- One side of a bracket that hangs a folding landing leg under a square arm; two cheeks face each other, 10 mm apart.
- Datum: leg pivot, x outward along the arm, y up. The arm's tube fills y = 5 to 15 between the cheeks.
- Three cross spacers, 3.5 mm in diameter, join the pair with M2 screws at (0, 16.25), (-8.3, 3.25) and (8.3, 3.25).
- An M2.5 pivot screw passes at (0, 0). A friction washer 8 mm across is pressed on the inner face with 740 N.
- At a hard touchdown each cheek takes about 105 N at the top spacer and 100 N at the pivot. Knocks come from the side as well.
- Needed: 4,000 a year.

Four points have to be tied together in one flat piece, so the outline is a tight belt around them, laser-cut from 1.52 mm sheet. No die is needed at this quantity.

The lower end has a radius of 4 mm, which backs the whole 8 mm friction washer. The three ears have 2.9 mm, which leaves 1.8 mm of metal round each 2.2 mm screw hole. At the top ear, 105 N on two such strips is 105 / (2 x 1.8 x 1.52) = 19 MPa. That is low; 7075-T6 is chosen for the sideways knocks, which bend a thin cheek far more than landings do.

The pivot hole is reamed to 2.6 mm after cutting, because the leg's position depends on it. A slot of 9 x 3.2 mm lies above the pivot; about 4.5 mm of metal remains between each end of it and the outer edge.

CAD program (build123d, mm):

```python
"""Bracket cheek."""

import math
from build123d import *

HARD_SHEET = 1.52
HOLE_M2 = 2.2
TUBE = 10
SPACER_SEAT = 0.5  # a round groove across the tube's top, in which the leg bracket's upper spacer lies
SMALL_SPACER_D = 3.5
PIVOT_DROP = 5
CHEEK_EAR_R, CHEEK_EYE_R, CHEEK_SLOT, CHEEK_SLOT_Y = 2.9, 4, (9, 3.2), 5.8
STOP_X, STOP_Y = 8.3, PIVOT_DROP - SMALL_SPACER_D / 2
CROSS_SPACERS = [(0, PIVOT_DROP + TUBE - SPACER_SEAT + SMALL_SPACER_D / 2), (-STOP_X, STOP_Y), (STOP_X, STOP_Y)]
PIVOT_BORE = 2.6


def polar(radius, angle):
    return Vector(radius, 0).rotate(Axis.Z, angle)


def belt(rounds):
    """The shape that a tight belt takes round circles (x, y, radius), which are listed anticlockwise."""
    runs = []
    for (xa, ya, ra), (xb, yb, rb) in zip(rounds, [*rounds[1:], rounds[0]]):
        normal = math.degrees(math.atan2(yb - ya, xb - xa) - math.acos((ra - rb) / math.hypot(xb - xa, yb - ya)))
        runs.append((Vector(xa, ya) + polar(ra, normal), Vector(xb, yb) + polar(rb, normal)))
    with BuildSketch() as shape:
        with BuildLine():
            for (start, end), (after, _) in zip(runs, [*runs[1:], runs[0]]):
                Line(start, end)
                TangentArc(end, after, tangent=end - start)
        make_face()
    return shape.sketch


top, inner, outer = ((x, y, CHEEK_EAR_R) for x, y in CROSS_SPACERS)
outline = belt([(0, 0, CHEEK_EYE_R), outer, top, inner])
with BuildPart() as cheek:
    extrude(outline, HARD_SHEET)
    with BuildSketch():
        with Locations((0, CHEEK_SLOT_Y)):
            SlotOverall(*CHEEK_SLOT)
    extrude(amount=HARD_SHEET, mode=Mode.SUBTRACT)
    Hole(PIVOT_BORE / 2)
    with Locations(*CROSS_SPACERS):
        Hole(HOLE_M2 / 2)

result = cheek.part
```
